Background: in a powered artificial hand, one shaft joins the index and middle fingers and carries the other two. 200 a year.

Positions along the shaft, from a datum plane, thumb side positive:
- Index finger from 21.5 to 26.5 mm, middle finger from -0.5 to 4.5, a lever plate from 12.6 to 15.6 and a driver arm from -31.3 to -19.3. All have square holes of 6.05 mm and must turn together.
- Five bronze sleeves with the same square hole. Two fixed lugs, at 15.7 to 20.7 and -12.6 to -1.3, hold three of them.
- The stack ends at 26.5 and -37.2 and must stay on, with about 0.1 mm of play at each end.
- Room for the shaft from -42 to 33.
- Torque between index finger and lever: up to 19 N m, when a hand without power is forced fully open.
- It is pushed through the middle finger, the lever plate and the lugs' sleeves in place; the other pieces are then threaded on from both ends.

Everything with a square hole must turn as one, so I keep the square along its whole length: 6 mm in holes of 6.05. No keys or cross pins are needed, and each piece slides on from an end.

Torque sets the material. In a 6 mm square, 19 N m gives 19,000 / (0.208 × 6³) = 423 MPa of shear. That is too much for mild steel, so I take 42CrMo4, quenched and tempered.

The blank is square bar with 0.5 mm corner radii, cut to 68.5 mm. A lathe turns the rest: a tapered lead at each end, which finds the square holes during assembly, and two grooves, 5 mm in diameter and 0.75 mm wide, for E-clips. The grooves lie just outside the end pieces, where the shaft carries no torque, so their smaller section costs no strength. At least 1.5 mm of shaft remains beyond each groove to back the clip.

The model, in FreeCAD:

```python
"""Knuckle shaft."""

import FreeCAD as App
import Part
from FreeCAD import Vector

KNUCKLE_LUGS = ((15.7, 20.7), (-12.6, -1.3))
SQUARE = 6
SQUARE_CORNER = 0.5
SHAFT_ENDS = (-39.5, 29)
BUSH_FLANGE = (12, 0.7)
END_PLAY = 0.1
BLADE = 5
BLADES = {"index": (24, (164, -14), (161.5, -68), 9), "middle": (2, (160, -24), (152, -77), 9),
          "ring": (-16, (149.5, -40), (142, -78), 7), "little": (-33.9, (135.5, -52), (133, -71), 7)}
HOOK_ANGLES = {"ring": -122, "little": -115}
E_CLIPS = {3.2: (7, 0.6), 5: (11, 0.7)}  # DIN 6799
BUSH_SEATS = [(KNUCKLE_LUGS[0][1] + END_PLAY, 1), (KNUCKLE_LUGS[1][1] + END_PLAY, 1), (KNUCKLE_LUGS[1][0] - END_PLAY, -1),
              *((BLADES[name][0] - BLADE / 2 - END_PLAY, -1) for name in HOOK_ANGLES)]
CLIP_SEATS = (BUSH_SEATS[4][0] - BUSH_FLANGE[1] - END_PLAY - E_CLIPS[5][1], BLADES["index"][0] + BLADE / 2 + END_PLAY)


def section(*corners):
    """The half section of a round piece through (diameter, z) corners."""
    points = [Vector(diameter / 2, 0, z) for diameter, z in corners]
    return Part.Face(Part.makePolygon(points + points[:1]))


def shaft_blank():
    (low, high), wide, corners = SHAFT_ENDS, E_CLIPS[5][1] + 0.05, 1.5 * SQUARE
    grooves = [corner for z in CLIP_SEATS for corner in ((corners, z), (5, z), (5, z + wide), (corners, z + wide))]
    return section((0, low), (SQUARE - 0.6, low), (corners, low + 1.2), *grooves, (corners, high - 1.2), (SQUARE - 0.6, high), (0, high))


length = SHAFT_ENDS[1] - SHAFT_ENDS[0]
shaft = Part.makeBox(SQUARE, SQUARE, length, Vector(-SQUARE / 2, -SQUARE / 2, SHAFT_ENDS[0]))
shaft = shaft.makeFillet(SQUARE_CORNER, [e for e in shaft.Edges if abs(e.Length - length) < 1e-6])
shaft = shaft.common(shaft_blank().revolve(Vector(0, 0, 0), Vector(0, 0, 1), 360))

result = shaft
Part.show(result)
```
